A robot's tool is kept level by a rod beside the forearm, linking a lever at the elbow with the wrist, 1,300 mm between pivots. At each end it turns on a 40 mm overhung pin with two taper roller bearings, 68 mm outside and 38 mm wide as a pair. Measured from the robot's mid-plane, the pairs are centred at 219 mm at the lever, where the pin points inward, and at 253 mm at the wrist, where it points outward. A seal of 62 mm outside diameter closes each eye toward its pin's collar, and a cap with four M4 screws on 78 mm the other side. Push or pull reaches 10 kN. Users want an M6 thread for a hose clip, 900 mm from the lever. The rod's weight hangs on the arm. 1,500 a year, in card dust.

The two pins point opposite ways, so the eyes are 34 mm out of line. I run the shank midway, at 236 mm, so that each end is only 17 mm off. That offset still matters more than the straight pull: 10 kN × 17 mm bends the shank with 170 N m.

A solid shank 46 deep and 26 wide takes at most about 33 MPa from this and 9 from the pull. As a pin-ended strut 1,300 mm long it buckles at about 27 kN, 2.7 times the load. The two add up to 42 MPa and can reverse at every move, which is too near the fatigue strength of A356 as cast. Heat-treated to T6 it bears about 60 MPa, and iron would only add weight to the arm. Sand casting gives shank, eyes and clip boss in one piece, parted along the shank's middle. On the cap's side each eye stands 33 mm proud of the shank. Bending and pull come to about 34 MPa there, and a sharp corner can double that, past what the metal bears. So a 10 mm fillet eases each eye into the shank's flat side; with it the corner adds only about 30%, which makes 44 MPa. It is drawn to within 3 to 4 mm of the shank's rounded edges, and the pattern must carry it on round them: a sharp corner left there could still reach 66 MPa.

The shank deepens to 60 mm toward the eyes. These are 98 mm across at the parting, which with the draft leaves 14 to 15 mm round the bearings, and are bored from both sides. Two plugs in each eye open between the bearings, so fresh grease can push the old out.

The part in build123d (millimetres):

```python
"""Front rod."""

import math
from bisect import bisect
from collections import namedtuple
from functools import cache
from build123d import *

FOREARM = 1300
WRIST = (FOREARM, 0)
DRAFT = math.tan(math.radians(2))
STOCK = 3  # on cast faces that are machined
LEAD = 0.8  # lead-in chamfer of bores
TIGHT = 0.04  # taken off the seat of a bearing's cup (P7)
POINT = 0.3  # a drill's point, in diameters
Thread = namedtuple("Thread", "pitch drill clear head key sink")
METRIC = {3: Thread(0.5, 2.5, 3.4, 5.5, 2.5, 6.5), 4: Thread(0.7, 3.3, 4.5, 7, 3, 8), 5: Thread(0.8, 4.2, 5.5, 8.5, 4, 10),
          6: Thread(1, 5, 6.6, 10, 5, 11), 8: Thread(1.25, 6.8, 9, 13, 6, 15), 10: Thread(1.5, 8.5, 11, 16, 8, 18),
          12: Thread(1.75, 10.2, 13.5, 18, 10, 20), 16: Thread(2, 14, 17.5, 24, 14, 26)}
PLUG = 10
PLUG_PITCH = 1
PLUG_THREAD = 11
MIDDLE = ((0, 0),)


def left(y, at=(0, 0)):
    return Plane((at[0], y, at[1]), (1, 0, 0), (0, 1, 0))


def right(y, at=(0, 0)):
    return Plane((at[0], y, at[1]), (1, 0, 0), (0, -1, 0))


def behind(on, depth):
    return Plane(on.origin - on.z_dir * depth, on.x_dir, -on.z_dir)


def polar(r, angle):
    return r * math.cos(math.radians(angle)), r * math.sin(math.radians(angle))


def radial(r, angle, y, at=(0, 0)):
    """On a barrel that lies across the link; the angle rises from straight ahead."""
    x, z = polar(1, angle)
    return Plane((at[0] + r * x, y, at[1] + r * z), (0, 1, 0), (x, 0, z))


def ring(d, count, start=0):
    return tuple(polar(d / 2, start + 360 * k / count) for k in range(count))


Cut = namedtuple("Cut", "kind on d depth spots core", defaults=(0, MIDDLE, 0))
PAD_CORNER = 9


@cache
def cutter(kind, d, depth, core):
    """What one feature takes away, below and just above z = 0."""
    r, over = d / 2, 9
    if kind == "pad":
        with BuildPart() as tool:
            with BuildSketch():
                RectangleRounded(d, depth, PAD_CORNER)
            extrude(amount=over)
        return tool.part
    if kind == "face":
        outline = [(core / 2, 0), (r, 0), (r, over), (core / 2, over)]
    elif kind == "spigot":
        outline = [(r - LEAD, 0), (r, -LEAD), (r, -depth), (core / 2, -depth), (core / 2, over), (r - LEAD, over)]
    elif kind == "edge":
        outline = [(r - LEAD - 0.1, 0.1), (r + 1, -LEAD - 1), (r + 1, 0.1)]
    elif kind in ("seat", "bore"):
        outline = [(0, 0.1), (r + LEAD + 0.1, 0.1), (r, -LEAD), (r, -depth), (0, -depth)]
    elif kind == "relief":
        outline = [(0, 0.1), (r, 0.1), (r, -depth), (0, -depth)]
    elif kind == "tap":
        pilot, floor = METRIC[d].drill / 2, depth + 2 * METRIC[d].pitch
        outline = [(0, 1), (r, 1), (r, -depth), (pilot, -depth), (pilot, -floor), (0, -floor - 2 * POINT * pilot)]
    elif kind == "port":
        way = r - PLUG_PITCH / 2
        outline = [(0, 1), (r, 1), (r, -PLUG_THREAD), (way, -PLUG_THREAD), (way, -depth), (0, -depth - 2 * POINT * way)]
    elif kind in ("drill", "ream"):
        floor = depth + (kind == "ream")
        outline = [(0, 1), (r, 1), (r, -floor), (0, -floor - POINT * d)]
    else:
        hole, sink = METRIC[d].clear / 2, METRIC[d].sink / 2
        mouth = {"clear": [(hole, 1)], "sunk": [(sink, 1), (sink, -core), (hole, -core)], "csk": [(1.12 * d + 0.1, 0.1), (hole, hole - 1.12 * d)]}[kind]
        outline = [(0, mouth[0][1]), *mouth, (hole, -depth - 1), (0, -depth - 1 - 2 * POINT * hole)]
    return revolved(outline)


def cutters(cuts):
    return [cut.on.location * Pos(*spot) * cutter(cut.kind, cut.d, cut.depth, cut.core) for cut in cuts.values() for spot in cut.spots]


def revolved(outline, rounds=()):
    """An outline (r, z) turned about z; rounds lists (corner's number, radius)."""
    with BuildPart() as body:
        with BuildSketch(Plane.XZ) as half:
            with BuildLine():
                Polyline(*outline, close=True)
            make_face()
            for corner, radius in rounds:
                fillet(half.vertices().sort_by_distance((*outline[corner], 0))[0], radius)
        revolve(axis=Axis.Z)
    return body.part


def boss(at, d, y0, y1, parting, edge=(4, 4)):
    """A cast barrel across the link, drafted both ways from the parting, with rounded ends."""
    levels = [y0, parting, y1] if y0 + edge[0] < parting < y1 - edge[1] else [y0, y1]
    widest = min(levels, key=lambda y: abs(y - parting))
    outline = [(0, y0), *((d / 2 - DRAFT * abs(y - widest), y) for y in levels), (0, y1)]
    return left(0, at).location * Rot(0, 0, 100) * revolved(outline, [(1, edge[0]), (len(levels), edge[1])])


def even(rows, step):
    """Rows at even steps, on curves that pass through the given ones and never overshoot them."""
    places = [row[0] for row in rows]
    rates = [[(v - u) / (b[0] - a[0]) for u, v in zip(a, b)] for a, b in zip(rows, rows[1:])]
    slopes = [rates[0], *([2 * p * q / (p + q) if p * q > 0 else 0 for p, q in zip(a, b)] for a, b in zip(rates, rates[1:])), rates[-1]]
    count = math.ceil((places[-1] - places[0]) / step)
    for i in range(count + 1):
        s = places[0] + (places[-1] - places[0]) * i / count
        k = min(bisect(places, s), len(rows) - 1) - 1
        h = places[k + 1] - places[k]
        t = (s - places[k]) / h
        yield [(1 + 2 * t) * (1 - t) ** 2 * a + t * (1 - t) ** 2 * h * p + t * t * (3 - 2 * t) * b + t * t * (t - 1) * h * q
               for a, b, p, q in zip(rows[k], rows[k + 1], slopes[k], slopes[k + 1])]


def flowing(rows, along, parting, step=50):
    """A loft along "x" or "z" through rows (place, from and to in the side view, y0, y1, corner radius), drafted from the parting."""
    crosses = all(row[3] + row[5] < parting < row[4] - row[5] for row in rows)
    lower = sum(row[3] + row[4] for row in rows) / (2 * len(rows)) > parting
    sections = []
    for s, a0, a1, y0, y1, r in even(rows, step) if len(rows) > 2 else rows:
        widest = parting if crosses else y0 if lower else y1
        levels = [y0, parting, y1] if crosses else [y0, y1]
        corners = [(a1 - DRAFT * abs(y - widest), y) for y in levels] + [(a0 + DRAFT * abs(y - widest), y) for y in levels[::-1]]
        lean = 0 if crosses else DRAFT * (1 - 2 * (s - rows[0][0]) / (rows[-1][0] - rows[0][0]))
        points = [Vector(t, y, a) if along == "x" else Vector(a, y, t) for a, y in corners for t in [s + lean * abs(y - widest)]]
        turns = []
        for k, (before, here, after) in enumerate(zip(points[-1:] + points, points, points[1:] + points[:1])):
            a, b = (before - here).normalized() * r, (after - here).normalized() * r
            turns.append([here] if crosses and k % 3 == 1 else [here + a, here + a * 0.45, here + b * 0.45, here + b])
        edges = []
        for turn, following in zip(turns, turns[1:] + turns[:1]):
            edges += [Edge.make_bezier(*turn)] if len(turn) > 1 else []
            edges.append(Edge.make_line(turn[-1], following[0]))
        sections.append(Wire(edges))
    return Solid.make_loft(sections)


Taper = namedtuple("Taper", "name bore od width cone cup grams seal shim")
ROD_BEARING = Taper("32008", 40, 68, 19, 19, 14.5, (89, 181), (45, 62, 8), (61, 68))
COLLAR = 8
ROD_EYE = 60
WRIST_HORN_Y = 214
LEVER_HORN_Y = 258
ROD_CAP_SCREWS = ring(78, 4, 45)
ROD_EYE_D, ROD_SEAT = 98, 48
EYE_FILLET = 10  # where an eye stands proud of the shank; a sharp corner there would crack
FRONT_ROD_Y = 236
FRONT_EYES = (right(LEVER_HORN_Y - COLLAR - ROD_EYE), left(WRIST_HORN_Y + COLLAR + ROD_EYE, WRIST))  # the faces that take the caps


def eye_cuts(eyes, across):
    """Two plugs, at that angle and opposite, open between the cups for greasing."""
    cuts = {}
    for end, on in zip(("first", "second"), eyes):
        cuts[f"{end} cap face"] = Cut("face", on, ROD_EYE_D + 6)
        cuts[f"{end} bearing seat"] = Cut("seat", on, ROD_BEARING.od - TIGHT, ROD_SEAT, core=48)
        cuts[f"{end} seal seat"] = Cut("seat", behind(on, ROD_EYE), ROD_BEARING.seal[1], ROD_EYE - ROD_SEAT + 2, core=48)
        cuts[f"{end} seal face"] = Cut("face", behind(on, ROD_EYE), ROD_EYE_D + 6)
        cuts[f"{end} cap screws"] = Cut("tap", on, 4, 9, ROD_CAP_SCREWS)
        gap = on.offset(ROD_BEARING.width - ROD_SEAT).origin
        for port, angle in (("inlet", across), ("outlet", across + 180)):
            cuts[f"{end} {port}"] = Cut("port", radial(ROD_EYE_D / 2 - 0.5, angle, gap.Y, (gap.X, gap.Z)), PLUG, 16)
    return cuts


ROD_BOSS_AT, ROD_BOSS_Y = (900, 0), FRONT_ROD_Y + 24  # a tapped boss on the front rod, for a user's hose clip
FRONT_ROD_CUTS = {**eye_cuts(FRONT_EYES, 90), "boss screw": Cut("tap", left(ROD_BOSS_Y, ROD_BOSS_AT), 6, 10)}


def rod_casting(shank, eyes, parting):
    with BuildPart() as casting:
        add(shank)
        for on in eyes:
            at, way = (on.origin.X, on.origin.Z), on.z_dir.Y
            add(boss(at, ROD_EYE_D, *sorted((on.origin.Y + way * STOCK, on.origin.Y - way * (ROD_EYE + STOCK))), parting, (3, 3)))
            add(left(parting, at).location * revolved([(0, -60), (27, -60), (25, 0), (27, 60), (0, 60)]), mode=Mode.SUBTRACT)
    return casting.part


def eye_fillet(on):
    """Eases an eye into the shank's flat side under its cap; it is sunk a little into both, and drafted like the shank."""
    r, high = ROD_EYE_D / 2 - 1, EYE_FILLET + 1
    flat = on.offset(13 - abs(on.origin.Y - FRONT_ROD_Y))
    outline = [(r - 6, -6), (r + 20, -6), (r + 20, -3), (r + EYE_FILLET + 0.5, -0.1), (r, -0.1), (r, high), (r - 6, high)]
    with BuildPart() as blend:
        add(flat.location * Rot(0, 0, 100) * revolved(outline, [(4, EYE_FILLET)]))
        add(flowing([(x, -25, 25, FRONT_ROD_Y - 35, FRONT_ROD_Y + 35, 5) for x in (20, FOREARM - 20)], "x", FRONT_ROD_Y), mode=Mode.INTERSECT)
    return blend.part


def front_rod_casting():
    rows = [(x, -half, half, FRONT_ROD_Y - 13, FRONT_ROD_Y + 13, 5) for x, half in ((20, 30), (130, 23), (FOREARM - 130, 23), (FOREARM - 20, 30))]
    shank = [flowing(rows, "x", FRONT_ROD_Y, 60), boss(ROD_BOSS_AT, 20, FRONT_ROD_Y, ROD_BOSS_Y, FRONT_ROD_Y, (2, 2)), *[eye_fillet(on) for on in FRONT_EYES]]
    return rod_casting(shank, FRONT_EYES, FRONT_ROD_Y)


with BuildPart() as rod:
    add(front_rod_casting())
    add(cutters(FRONT_ROD_CUTS), mode=Mode.SUBTRACT)

result = rod.part
```
